Inside a toy robot's forearm, a small gear train turns a cam that releases five darts. Design the housing for the train.

Datum: the cam's axis, z = 0 at the face of the catch plate under the housing, z up, in mm.

- Catch plate: 47.4 across. Its three 2.3 mm tapping screws come up at radius 15.8, at −24°, 120° and 264°, and reach z 6.5.
- Cam: its lobe sweeps 5.6 radius up through the bottom.
- Dart tails: 3 mm, rising to z 3 at radius 10.5, at −60° and every 72° from there.
- Lid: lies at z 24.8, with 2.3 mm screws at (16.3, 5), (−14.5, 12) and (14.6, −12.4).
- Gears: 18.2 across, on 2 mm pins at the centre and at (−11, −2.3). Plate and lid hold the centre pin. Gear forces reach 23 N.
- Counting switch: a 1.9 mm peg, 15 from the axis at 81°.
- Forearm pocket: 45.3 × 39.3, corner radius 12, in a rib from z 20.1 to 21.3.

Yearly need: 100,000.

The housing must hold two gear axes 11.25 mm apart and tie lid and catch plate together. A deep tray does both, injection moulded in ABS with a 1.5 mm floor and 1.3 mm sides.

Outside it is 45 × 39 mm at the open top, with 12 mm corners, so it drops into the forearm's pocket with 0.2 mm a side at the height of the rib. It narrows toward the floor by 0.8° of draft.

The floor is pierced where the mechanism comes through: 12 mm for the cam, 0.4 mm clear of its lobe all round, and five 3.4 mm holes for the dart tails. The switch's peg has its own 2 mm hole.

Three short bosses over the floor take the last 6.5 mm of the plate's screws. Three full-height bosses carry the lid. All are 4.6 mm with 1.8 mm pilots and stand clear of the gears.

The side pin sits in a low boss with a blind hole, so it can't drop onto the catch plate. The floor's inside corner has a 0.75 mm radius to spread the load from the bosses and gears.

The model, in build123d:

```python
"""Launcher case. The catch plate's face, z = 0 in the brief, lies at z = -80.3 here; x, y and the way up are the same."""

import math
from functools import cache
from build123d import *

CASE_WALL = 1.5
DRAFT = 1.0
PIN_DRAFT = 0.8
TOP = Plane.XY
CASE_CORNER = CASE_WALL / 2
BARRELS, BARREL_RING, BARREL_PHASE = 5, 10.5, -60
CATCH_THROW = 1.2
CATCH_NOSE = 4.4
CAM_LOBE = CATCH_NOSE + CATCH_THROW
LEAF_TURN = BARREL_PHASE + 126
LEAF_PEG = (14.5, 3.8)
LAUNCHER_FLOOR, LAUNCHER_TOP = -80.3, -55.5
LAUNCHER_CASE = (22.5, 19.5, 12)  # half length, half width, corner
LAUNCHER_SIDE_PIN = BARREL_PHASE + 252  # bearing of the second gear pin
LAUNCHER_SCREWS = [BARREL_PHASE + a for a in (36, 180, 324)]  # between the barrels
MODULE = 0.5
PINION = 10
WHEEL = 35
GEAR_PIN = 2


def spot(plane, u, v, h=0.0):
    return plane.from_local_coords((u, v, h))


def less(shape, *tools):
    return Compound(shape.cut(*tools).solids())


def grown(points, by):
    """A polygon (u, v, corner radius) with its sides moved outward."""
    turn = math.copysign(1, sum(a[0] * b[1] - a[1] * b[0] for a, b in zip(points, [*points[1:], points[0]])))
    out = []
    for a, p, b in zip([points[-1], *points], points, [*points[1:], points[0]]):
        e, f = Vector(p[0] - a[0], p[1] - a[1]).normalized(), Vector(b[0] - p[0], b[1] - p[1]).normalized()
        move = Vector(e.Y + f.Y, -e.X - f.X) * (turn * by / (1 + e.dot(f)))
        radius = max(p[2] + by * math.copysign(1, turn * e.cross(f).Z), 0.3) if len(p) > 2 and p[2] else 0
        out.append((p[0] + move.X, p[1] + move.Y, radius))
    return out


def contour(points, place):
    """The wire of a polygon (u, v, corner radius); place turns u and v into a point."""
    corners = []
    for a, p, b in zip([points[-1], *points], points, [*points[1:], points[0]]):
        c = Vector(p[0], p[1])
        if len(p) < 3 or not p[2]:
            corners.append([c])
            continue
        e, f = Vector(a[0], a[1]) - c, Vector(b[0], b[1]) - c
        half = math.radians(e.get_angle(f)) / 2
        cut = min(p[2] / math.tan(half), 0.48 * e.length, 0.48 * f.length)
        radius = cut * math.tan(half)
        e, f = e.normalized(), f.normalized()
        corners.append([c + e * cut, c + (e + f).normalized() * (radius / math.sin(half) - radius), c + f * cut])
    corners = [[place(p.X, p.Y) for p in corner] for corner in corners]
    edges = []
    for corner, following in zip(corners, [*corners[1:], corners[0]]):
        edges += [Edge.make_three_point_arc(*corner)] if len(corner) > 1 else []
        edges.append(Edge.make_line(corner[-1], following[0]))
    return Wire(edges)


def prism(points, plane, h0, h1, draft=DRAFT):
    """A polygon at height h0, extruded to h1; it narrows by the draft on the way (widens, if that is negative)."""
    low = contour(points, lambda u, v: spot(plane, u, v, h0))
    if not draft:
        return Solid.extrude(Face(low), plane.z_dir * (h1 - h0))
    high = contour(grown(points, -abs(h1 - h0) * math.tan(math.radians(draft))), lambda u, v: spot(plane, u, v, h1))
    return Solid.make_loft([low, high], ruled=True)


def peg(plane, at, h0, h1, d, draft=DRAFT):
    """A round pin of diameter d at height h0, which narrows by the draft toward h1."""
    base = Plane(spot(plane, *at, h0), plane.x_dir.rotate(Axis((0, 0, 0), plane.z_dir), 37), plane.z_dir * math.copysign(1, h1 - h0))
    if not draft:
        return Solid.make_cylinder(d / 2, abs(h1 - h0), base)
    return Solid.make_cone(d / 2, d / 2 - abs(h1 - h0) * math.tan(math.radians(draft)), abs(h1 - h0), base)


def box_line(u0, v0, u1, v1, r=0):
    return [(u0, v0, r), (u1, v0, r), (u1, v1, r), (u0, v1, r)]


def polar(r, angle):
    return r * math.cos(math.radians(angle)), r * math.sin(math.radians(angle))


def centres(a, b):
    return (a + b) * MODULE / 2


BARREL_ANGLES = [BARREL_PHASE + 360 * k / BARRELS for k in range(BARRELS)]
BREECH_SCREWS = [polar(15.8, a) for a in LAUNCHER_SCREWS]
LID_SCREWS = [(16.3, 5), (-14.5, 12), (14.6, -12.4)]
SIDE_PIN = polar(centres(PINION, WHEEL), LAUNCHER_SIDE_PIN)


def launcher_outline(grow=0.0):
    length, width, corner = LAUNCHER_CASE
    return grown(box_line(-length, -width, length, width, corner), grow)


@cache
def make_launcher_case():
    floor = LAUNCHER_FLOOR + CASE_WALL
    inside = [peg(TOP, at, floor + 5.5, floor - 1, 4.6, -PIN_DRAFT) for at in BREECH_SCREWS] + [peg(TOP, at, LAUNCHER_TOP, floor - 1, 4.6, -PIN_DRAFT) for at in LID_SCREWS]
    inside += [peg(TOP, SIDE_PIN, floor + 1.95, floor - 1, 4.2, -PIN_DRAFT)]
    with BuildPart() as part:
        add(prism(launcher_outline(), TOP, LAUNCHER_TOP, LAUNCHER_FLOOR, PIN_DRAFT))
        room = prism(launcher_outline(-CASE_WALL + 0.2), TOP, LAUNCHER_TOP, floor, PIN_DRAFT)
        add(less(room.fillet(CASE_CORNER, room.faces().sort_by(Axis.Z)[0].edges()), *inside), mode=Mode.SUBTRACT)
        add([peg(TOP, at, LAUNCHER_FLOOR, floor + 6, 1.8, PIN_DRAFT) for at in BREECH_SCREWS], mode=Mode.SUBTRACT)
        add([peg(TOP, at, LAUNCHER_TOP, LAUNCHER_TOP - 14, 1.8, PIN_DRAFT) for at in LID_SCREWS], mode=Mode.SUBTRACT)
        add(peg(TOP, SIDE_PIN, floor + 2, floor - 0.5, GEAR_PIN, 0), mode=Mode.SUBTRACT)
        add([peg(TOP, polar(BARREL_RING, a), LAUNCHER_FLOOR, floor + 0.01, 3.4, 0) for a in BARREL_ANGLES], mode=Mode.SUBTRACT)
        add(peg(TOP, (0, 0), LAUNCHER_FLOOR, floor, 2 * CAM_LOBE + 0.8, 0), mode=Mode.SUBTRACT)
        add(peg(TOP, LEAF_PEG, LAUNCHER_FLOOR, floor, 2, 0).rotate(Axis.Z, LEAF_TURN), mode=Mode.SUBTRACT)
    return part.part


result = make_launcher_case()
```
